- This part carries the foot of a coil spring up and down on a motor-driven screw, to level a vibration isolation table.
- All radii are from the screw's axis.
- Spring: 38 mm outside, 30.4 mm inside, ground end; pushes down with up to 450 N.
- Bronze nut on the screw, 14 mm long: flange 22 mm wide and 3 mm thick at the bottom, body 18.05 mm above it. It turns with the screw unless this part holds it, with 0.52 Nm.
- A fixed upright pin, 5 mm thick, stands at radius 23 mm.
- At 90 degrees to the pin, two limit-switch plungers, one above and one below, cover radii 24.9 to 27.8 mm. This part must press them at the ends of travel.
- The nearest other fixed part is at radius 28 mm. The nut's underside must stay free to meet its lower stop.
- Travel 20.5 mm, a few times a week; grease nearby.
- Needed: 800 a year.

Three jobs meet here: seat the spring, stop the nut turning and work the switches. A disc turned from aluminium 6061-T6 does all three. Hard anodising protects it where it rubs on pin and plungers.

The 54 mm disc overlaps the plungers by 2.1 mm and clears the nearest part by 1 mm. A 29.7 mm spigot centres the spring with 0.35 mm of play all round; a 2 mm chamfer leads the coil on.

From below, a 23 mm counterbore 3 mm deep takes the nut's flange flush, so the nut still meets its own stop. The spring pushes the seat down onto that flange. The 18 mm bore is pressed on the nut over 6 mm of length, inside the spigot, and carries the torque.

A 5.5 mm hole at radius 23 mm runs on the pin, which feels 520/23 = 23 N. The hole is loose because the screw, not the pin, guides the seat.

The part in build123d (millimetres):

```python
"""Lower seat."""

from build123d import *

NUT_D = 18
NUT_FLANGE_D = 22
SEAT_D, SEAT_T, SEAT_H, SPIGOT_D = 54, 3, 9, 29.7
GUIDE_HOLE = 5.5
GUIDE_X = 23
FLIP = Rot(180, 0, 0)


def boss(d, z0, z1, mode=Mode.ADD):
    with Locations((0, 0, (z0 + z1) / 2)):
        Cylinder(d / 2, abs(z1 - z0), mode=mode)


def rims(builder, *wanted):
    """The round edges about the z axis with these (diameter, z)."""
    return [e for e in builder.edges().filter_by(GeomType.CIRCLE) for d, z in wanted if abs(2 * e.radius - d) < 0.1 and (e.arc_center - Vector(0, 0, z)).length < 0.01]


with BuildPart() as p:
    boss(SEAT_D, 0, SEAT_T)
    boss(SPIGOT_D, SEAT_T, SEAT_H)
    chamfer(rims(p, (SPIGOT_D, SEAT_H)), 2)
    with Locations(FLIP):
        CounterBoreHole(NUT_D / 2, NUT_FLANGE_D / 2 + 0.5, SEAT_T)
    with Locations((0, GUIDE_X)):
        Hole(GUIDE_HOLE / 2)

result = p.part
```
